- The pivot on which one rotor blade of a small drone swings. The owner removes it with a 1.3 mm hex key to change the blade.
- Datum: the motor's flat top, z up.
- Motor: tapped M1.6 hole, 2 mm deep, the first 0.4 mm opened to 1.75 mm. The coils lie at z −2.55 and must not be touched.
- Blade: bore 2.65 mm across and 3 mm high, then a counterbore 4.5 mm across and 1.5 mm deep.
- The blade must stay free to swing when the screw is tight.
- Load at 10,500 rpm: 22 N sideways at the middle of the bore, and 0.34 N of lift.
- Eight to a craft: 400,000 a year.

A plain screw would clamp the blade, so this one has a shoulder that seats on the motor. It is 2.4 mm across and 3.2 mm high: 0.2 mm more than the blade's bore, which leaves the blade loose however hard the screw is tightened.

The side pull tries to tip the shoulder with 22 x 1.7 = 37 N·mm. About 31 N of clamping on its 1.2 mm radius resists that, a light load for an M1.6 thread.

The threaded end is 2 mm long, uses the full hole and stops 0.55 mm above the coils. The head, 4.2 mm across and 0.9 mm high, sinks into the blade's counterbore. The hex socket is 1 mm deep and so just enters the shoulder.

The motor shakes, and a lost screw throws its blade, so the thread has a nylon locking patch, which is not drawn. The patch grips for about five removals; after that the owner must fit a new screw.

At 400,000 a year the screw is cold headed from soft C10C wire of the shoulder's size, and its thread is rolled. Hardly any metal is wasted.

The part in CadQuery (millimetres):

```python
"""Blade screw. Its shoulder seats on the bell, so that the blade swings freely."""

import math
import cadquery as cq

PLAY = 0.1  # a side, in moulded fits
MOTOR_THREAD = 1.6
BLADE_BORE_H = 3
SHOULDER_D = 2.4
BLADE_HEAD = (4.2, 0.9)

BLADE_SCREW_GRIP, BLADE_SCREW_THREAD, BLADE_SCREW_KEY = BLADE_BORE_H + 2 * PLAY, 2, (1.3, 1)  # key: across flats, deep


def blade_screw_profile(shank):
    head, high, grip = BLADE_HEAD[0] / 2, BLADE_HEAD[1], BLADE_SCREW_GRIP
    return [
        (0, -BLADE_SCREW_THREAD),
        (shank / 2, -BLADE_SCREW_THREAD),
        (shank / 2, 0),
        (SHOULDER_D / 2, 0),
        (SHOULDER_D / 2, grip),
        (head, grip),
        (head, grip + high - 0.2),
        (head - 0.2, grip + high),
        (0, grip + high),
    ]


screw = (
    cq.Workplane("XZ")
    .polyline(blade_screw_profile(MOTOR_THREAD))  # the thread has a nylon locking patch, not drawn
    .close()
    .revolve(360, (0, 0, 0), (0, 1, 0))
)
key = (
    cq.Workplane("XY")
    .workplane(offset=BLADE_SCREW_GRIP + BLADE_HEAD[1])
    .polygon(6, BLADE_SCREW_KEY[0] / math.cos(math.pi / 6))
    .extrude(-BLADE_SCREW_KEY[1])
)

result = screw.cut(key)
```
